Each end of a drive axle has a tube that carries the wheel's two taper roller bearings, 40 × 68 × 19, at 88 to 107 and 131 to 150 mm from mid-axle, with their cups' inner faces at 107 and 131. Its inner end enters 90 mm bores in the housing and a swing arm, and presses on the 80 mm cup of another bearing at 82 mm, whose cage needs 73 mm clear for 3 mm. A shim ends at 107 mm, where the tube is held by six M8 screws on a 120 mm circle, the first 30° from vertical. A lip seal, 68 × 8 mm, fills the outer end to 159.5 mm, and a wheel hub 140 mm across turns from 162 mm outward. The wheel presses up with as much as 16.5 kN at 178 mm. Oil is inside, rain and dirt outside; 400 tubes a year.

Every working surface is round and on one axis, so the tube is turned from hollow bar. C45 is stiff and grinds well, and both bearing seats are ground to 67.98 mm so that the cups press in.

Between the seats a 62 mm bore leaves a 3 mm shoulder for each cup. Outside, the tube is 88 mm, so it bends to at most 16,500 × 61 / 50,400 = 20 MPa beside the flange. The walls are there for round, stiff seats more than for strength.

The flange is 146 mm across and 10 mm thick. Its place against the shim sets how hard the inner end presses the neighbouring cup. That end is opened to 73 mm for 3 mm to clear the cage.

An O-ring groove in the 89.96 mm pilot, from 94 to 98 mm, seals inside the arm's bore. The tube ends at 160 mm, 2 mm short of the hub's flange.

The part in CadQuery (millimetres):

```python
"""Axle tube; z runs outward from mid-axle, x is up."""

import cadquery as cq

SLIP = 0.04
TIGHT = 0.02
LEAD = 0.5  # lead-in chamfer
CLEAR = {5: 5.5, 6: 6.6, 8: 9, 10: 11, 12: 13.5}
SEAL_GROOVE_W, SEAL_GROOVE_DEPTH = 4, 2.4  # for O-rings of 3 mm cord
SIDE_T = 20
ARM_X = 86
TUBE_PILOT, TUBE_PCD, TUBE_SCREWS, TUBE_FLANGE_D, TUBE_FLANGE = 90, 120, 6, 146, 10
SHIM_T = 1  # picked from 0.5 to 1.5 in steps of 0.05: sets the case bearings' preload and the bevel pair's backlash
FLANGE_X = ARM_X + SIDE_T + SHIM_T
TUBE_START = 82
TUBE_END = 160
TUBE_OD = 88
TUBE_SEAL_X = 94
WHEEL_BEARING = (40, 68, 19)
INNER_BEARING_X = 88
OUTER_BEARING_X = 131
CUP_SHOULDER_D = 73
CAGE_ROOM = 3

pilot, flange, seat = (TUBE_PILOT - SLIP) / 2, FLANGE_X, (WHEEL_BEARING[1] - TIGHT) / 2
a, b, floor, wall = TUBE_SEAL_X, TUBE_SEAL_X + SEAL_GROOVE_W, pilot - SEAL_GROOVE_DEPTH, INNER_BEARING_X + WHEEL_BEARING[2]
shoulder = TUBE_START + CAGE_ROOM
flange_r, flange_end, tube_r = TUBE_FLANGE_D / 2, flange + TUBE_FLANGE, TUBE_OD / 2

tube = (
    cq.Workplane("XZ")
    .moveTo(seat, shoulder + LEAD)
    .lineTo(seat + LEAD, shoulder)
    .lineTo(CUP_SHOULDER_D / 2, shoulder)
    .lineTo(CUP_SHOULDER_D / 2, TUBE_START)
    .lineTo(pilot - 1, TUBE_START)
    .lineTo(pilot, TUBE_START + 1)
    # seal groove
    .lineTo(pilot, a)
    .lineTo(floor, a)
    .lineTo(floor, b)
    .lineTo(pilot, b)
    # flange
    .lineTo(pilot, flange)
    .lineTo(flange_r - LEAD, flange)
    .lineTo(flange_r, flange + LEAD)
    .lineTo(flange_r, flange_end - 1)
    .lineTo(flange_r - 1, flange_end)
    .lineTo(tube_r + 4, flange_end)
    .tangentArcPoint((tube_r, flange_end + 4), relative=False)
    .lineTo(tube_r, TUBE_END - 1)
    .lineTo(tube_r - 1, TUBE_END)
    # bearing seats
    .lineTo(seat + LEAD, TUBE_END)
    .lineTo(seat, TUBE_END - LEAD)
    .lineTo(seat, OUTER_BEARING_X)
    .lineTo(seat - 3, OUTER_BEARING_X)
    .lineTo(seat - 3, wall)
    .lineTo(seat, wall)
    .close()
    .revolve(360, (0, 0, 0), (0, 1, 0))
)

screw_holes = (
    cq.Workplane("XY", origin=(0, 0, flange))
    .polarArray(TUBE_PCD / 2, 30, 360, TUBE_SCREWS)
    .circle(CLEAR[8] / 2)
    .extrude(TUBE_FLANGE)
)

result = tube.cut(screw_holes)
```
